On each end of a motor's stator stack, an insulating piece must carry the coils' end turns and keep the wire off the steel and the rotor. Heights count from the stack's end and radii from its axis: the stack has a 27 mm bore and twelve 3.6 mm teeth, with slots lined by 0.25 mm film down to a floor at 25.2 mm; 0.8 mm wire is wound round the teeth between radii 15.8 and 23.8 mm by a 2.2 mm needle, and rises less than 5 mm. At the rear end a circuit board rests at 6.5 mm, and 24 pins, 1.2 mm over the crests of their knurled feet, stand on radius 25.8 mm, 7.5° either side of each tooth; the housing's bore is 56.6 mm, with a 3 mm rib between two teeth reaching in to radius 27, and 40,000 pieces are needed a year.

Wire tension and pressed-in pins call for a stiff plastic, so it is PA6 with 30% glass. One moulding serves both ends, which saves a second tool; at the front the pin holes stay empty.

Each tooth gets a cap 4.1 mm wide, the tooth plus its two films, with a round top of 2.05 mm radius so that the wire meets no sharp edge. A cheek at radius 13.9 mm keeps the coil from sliding toward the rotor. It is 6.5 mm high, so the twelve cheeks also carry the board. At 4.6 mm wide they leave about 2.75 mm between them for the needle.

An outer wall, 55.6 mm across and 3.5 mm high, holds bosses with 1.1 mm holes that grip the pins by 0.1 mm. Tabs reach 3 mm into the slots, fill their floors and locate the piece. A 3.3 mm notch clears the rib. The walls have 1° of draft.

CAD program (CadQuery, mm):

```python
"""Insulator. End disc of the stack: a round cap and a cheek on each tooth, a wall with bosses for the terminal pins, and tabs that fill the floor of each lined slot."""

import math
import cadquery as cq

KEY_W, KEY_R, KEY_PLAY = 3, 27, 0.3  # the housing's rib, which clocks the stator
TEETH = 12
TOOTH_W = 3.6
SLOT_FLOOR = 25.2
LINER_T = 0.25
INSULATOR_D, INSULATOR_BASE, INSULATOR_WALL, INSULATOR_H = 55.6, 1.2, 1.2, 3.5
CAP_RISE = 0.3
CHEEK_R, CHEEK_T, CHEEK_W, CHEEK_H = 13.9, 1.2, 4.6, 6.5  # the connection board rests on the cheeks
TAB_T, TAB_L, TAB_R, TAB_PLAY = 1, 3, 0.45, 0.05
TERMINAL_D = 1.2
TERMINAL_R = 25.8
TERMINAL_FIT = 0.1
TERMINAL_BOSS_D, TERMINAL_FLOOR = 3, 0.8
MOULD_DRAFT = 1
BREAK = 0.2
CAP_W = TOOTH_W + 2 * LINER_T
SLOT_ANGLES = [360 / TEETH * k for k in range(TEETH)]
TOOTH_ANGLES = [a + 180 / TEETH for a in SLOT_ANGLES]


def tan(degrees):
    return math.tan(math.radians(degrees))


def turn(x, y, degrees):
    c, s = math.cos(math.radians(degrees)), math.sin(math.radians(degrees))
    return x * c - y * s, x * s + y * c


TOOTH_TERMINALS = [turn(TERMINAL_R, 0, side * 90 / TEETH) for side in (1, -1)]  # of a coil's start and end, on a tooth on +x
TERMINALS = [turn(*at, a) for a in TOOTH_ANGLES for at in TOOTH_TERMINALS]


def section(points):
    """Half a section through the axis, from (radius, z) points."""
    return cq.Workplane("XZ").polyline(points).close()


def slot_half_width(x, tooth=TOOTH_W):
    return x * tan(180 / TEETH) - tooth / 2 / math.cos(math.pi / TEETH)


floor = SLOT_FLOOR - LINER_T - TAB_PLAY
side = [(x, slot_half_width(x, CAP_W + 2 * TAB_PLAY)) for x in (floor - TAB_T, floor)]
corners = [(x, -y) for x, y in side] + side[::-1]
outline = (
    cq.Sketch()
    .polygon(corners + corners[:1])
    .vertices("<X")
    .fillet(TAB_R / 2)
    .reset()
    .vertices(">X")
    .fillet(TAB_R)
    .reset()
)
tab = cq.Workplane("XY").placeSketch(outline).extrude(-TAB_L, taper=MOULD_DRAFT)

bore = (TERMINAL_D - TERMINAL_FIT) / 2
hole = section([(0, TERMINAL_FLOOR), (bore, TERMINAL_FLOOR), (bore, INSULATOR_H - BREAK), (bore + BREAK, INSULATOR_H), (0, INSULATOR_H)]).revolve(360, (0, 0, 0), (0, 1, 0))

cap = (
    cq.Workplane("YZ")
    .workplane(offset=CHEEK_R + CHEEK_T / 2)
    .moveTo(-CAP_W / 2, CAP_RISE)
    .lineTo(-CAP_W / 2, 0)
    .lineTo(CAP_W / 2, 0)
    .lineTo(CAP_W / 2, CAP_RISE)
    .threePointArc((0, CAP_RISE + CAP_W / 2), (-CAP_W / 2, CAP_RISE))
    .close()
    .extrude(INSULATOR_D / 2 - INSULATOR_WALL / 2 - CHEEK_R - CHEEK_T / 2)
)
cheek = (
    cq.Workplane("XY")
    .center(CHEEK_R + CHEEK_T / 2, 0)
    .rect(CHEEK_T, CHEEK_W)
    .extrude(CHEEK_H, taper=MOULD_DRAFT)
)
bosses = (
    cq.Workplane("XY")
    .pushPoints(TOOTH_TERMINALS)
    .circle(TERMINAL_BOSS_D / 2)
    .extrude(INSULATOR_H, taper=MOULD_DRAFT)
)
tooth = cap.union(cheek).union(bosses)

base = (
    cq.Workplane("XY")
    .circle(INSULATOR_D / 2 - INSULATOR_WALL / 2)
    .polygon(TEETH, 2 * (floor - TAB_T), circumscribed=True)
    .extrude(INSULATOR_BASE)
)
lean, r = INSULATOR_H * tan(MOULD_DRAFT), INSULATOR_D / 2
wall = section([(r - INSULATOR_WALL, 0), (r, 0), (r - lean, INSULATOR_H), (r - INSULATOR_WALL + lean, INSULATOR_H)]).revolve(360, (0, 0, 0), (0, 1, 0))

# for the housing's rib
key = (
    cq.Workplane("XY")
    .center(0, -KEY_R + KEY_PLAY - KEY_W / 2)
    .rect(KEY_W + KEY_PLAY, KEY_W)
    .extrude(INSULATOR_BASE)
)
key_wall = (
    cq.Workplane("XY", origin=(0, -r, INSULATOR_BASE))
    .rect(KEY_W + KEY_PLAY, 4 * INSULATOR_WALL)
    .extrude(INSULATOR_H, taper=-MOULD_DRAFT)
)

insulator = (
    base.union(wall)
    .union(cq.Workplane("XY").polarArray(0, 180 / TEETH, 360, TEETH).eachpoint(tooth))
    .cut(cq.Workplane("XY").pushPoints(TERMINALS).eachpoint(hole))
    .union(cq.Workplane("XY").polarArray(0, 0, 360, TEETH).eachpoint(tab))
    .cut(key)
    .cut(key_wall)
)

result = insulator
```
